- One sheet of a servo motor's stator core. Ninety make a stack 45 mm long; 5.4 million a year.
- Datum: the motor's axis and the middle of one tooth.
- Inside: a rotor 42.2 mm across with ten poles, turning at up to 6000 r/min, so the field alternates at up to 500 Hz. Air gap 0.4 mm.
- Outside: shrunk into the heated frame's 76.33 mm bore with 0.03 to 0.09 mm of interference.
- Twelve coils, one a tooth, each of 40 turns of wire 0.79 mm over its enamel. A needle lays them from the bore and needs a 2 mm lane between coils. Insulating film 0.25 mm thick lines each slot.
- Flux: about 0.38 mWb a tooth over the full stack.
- Plastic end rings locate by three 1.7 mm pegs, 35.8 mm from the axis, behind teeth 120° apart.
- The stack must hold together before it is wound.

Millions of like sheets call for a progressive die. M400-50A, 0.5 mm thick, is cheap and stamps well. At 500 Hz and 1.3 T its eddy currents still cost about 54 W/kg, and a quarter of that at half speed; 0.35 mm sheet would halve them, but takes more sheets a stack.

The ring is closed, 76.4 mm outside and 43 mm in the bore. Teeth 6.6 mm wide carry 0.38 mWb / (6.6 × 45 mm²) = 1.3 T. The yoke takes half of that flux each way, so 3.5 mm at its thinnest, behind the slots, gives 1.2 T. Parallel teeth leave the remaining width to copper.

Slot openings of 2.6 mm let the needle in, and 0.8 mm tips spread the flux at the gap. Slot corners have 0.5 mm radii.

Behind the teeth, where the flux parts and little crosses the middle, six 2 mm pilot holes locate the strip in the die, and three of them take the pegs. They alternate with six half-sheared dimples, 1.5 mm across and 0.25 high. Each is 0.01 mm larger than the pit it enters, so the die presses the sheets into one stack. But with dimples in all ninety, each stack would also lock to the one before it. So in the first sheet of every stack the die punches all six right through, leaving 1.5 mm holes that take the second sheet's dimples. The program builds this sheet as `first_sheet`, and the other 89 as `result`.

The part in CadQuery (millimetres):

```python
"""Stator lamination."""

import math
import cadquery as cq

STATOR_D = 76.4
STATOR_BORE = 43
SHEET = 0.5
DIMPLE_D, DIMPLE_H, DIMPLE_PRESS = 1.5, 0.25, 0.01  # half-sheared; the die presses each sheet's dimples into the pits of the sheet before
SLOTS = 12
SLOT_ANGLE = 360 / SLOTS
TOOTH_W, TOOTH_NECK, TOOTH_ROOT = 6.6, 22.9, 33.5
SLOT_OPENING, TOOTH_TIP, SLOT_R = 2.6, 0.8, 0.5
PEG_R = 35.8
PEG_D = 2


def turned(corners, angle):
    """Corners (x, y) turned about the origin."""
    c, s = math.cos(math.radians(angle)), math.sin(math.radians(angle))
    return [(x * c - y * s, x * s + y * c) for x, y in corners]


def slot_side():
    """A slot's corners on one side of its middle line, which is the x axis: the shoe's corner, the tooth's neck and root, and the slot's bottom."""
    flank, half = TOOTH_W / 2, SLOT_ANGLE / 2
    return [
        (STATOR_BORE / 2 + TOOTH_TIP, -SLOT_OPENING / 2),
        *turned([(TOOTH_NECK, flank), (TOOTH_ROOT, flank)], -half),
        (TOOTH_ROOT / math.cos(math.radians(half)), 0),
    ]


def both_sides(side):
    """Corners up to one on the x axis, and their mirror images back."""
    return [*side, *[(x, -y) for x, y in side[-2::-1]]]


slot = (
    cq.Workplane("XY")
    .polyline(both_sides([(STATOR_BORE / 2 - 1.5, -SLOT_OPENING / 2), *slot_side()]))
    .close()
    .extrude(SHEET)
    # neck, root and bottom
    .edges("|Z").edges(">>X[2] or >>X[3] or >>X[4]").fillet(SLOT_R)
    # shoe
    .edges("|Z").edges(">>X[1]").fillet(0.3)
)

lamination = (
    cq.Workplane("XY")
    .circle(STATOR_D / 2)
    .circle(STATOR_BORE / 2)
    .polarArray(PEG_R, 0, 360, SLOTS // 2)
    .circle(PEG_D / 2)
    .extrude(SHEET)
)
for k in range(SLOTS):
    lamination = lamination.cut(slot.rotate((0, 0, 0), (0, 0, 1), (k + 0.5) * SLOT_ANGLE))

# a half-sheared peg under each spot, and its pit above
pegs = (
    cq.Workplane("XY")
    .polarArray(PEG_R, SLOT_ANGLE, 360, SLOTS // 2)
    .circle((DIMPLE_D + DIMPLE_PRESS) / 2)
    .extrude(-DIMPLE_H)
)
pits = (
    cq.Workplane("XY", origin=(0, 0, SHEET))
    .polarArray(PEG_R, SLOT_ANGLE, 360, SLOTS // 2)
    .circle(DIMPLE_D / 2)
    .extrude(-DIMPLE_H)
)

result = lamination.union(pegs).cut(pits)
```
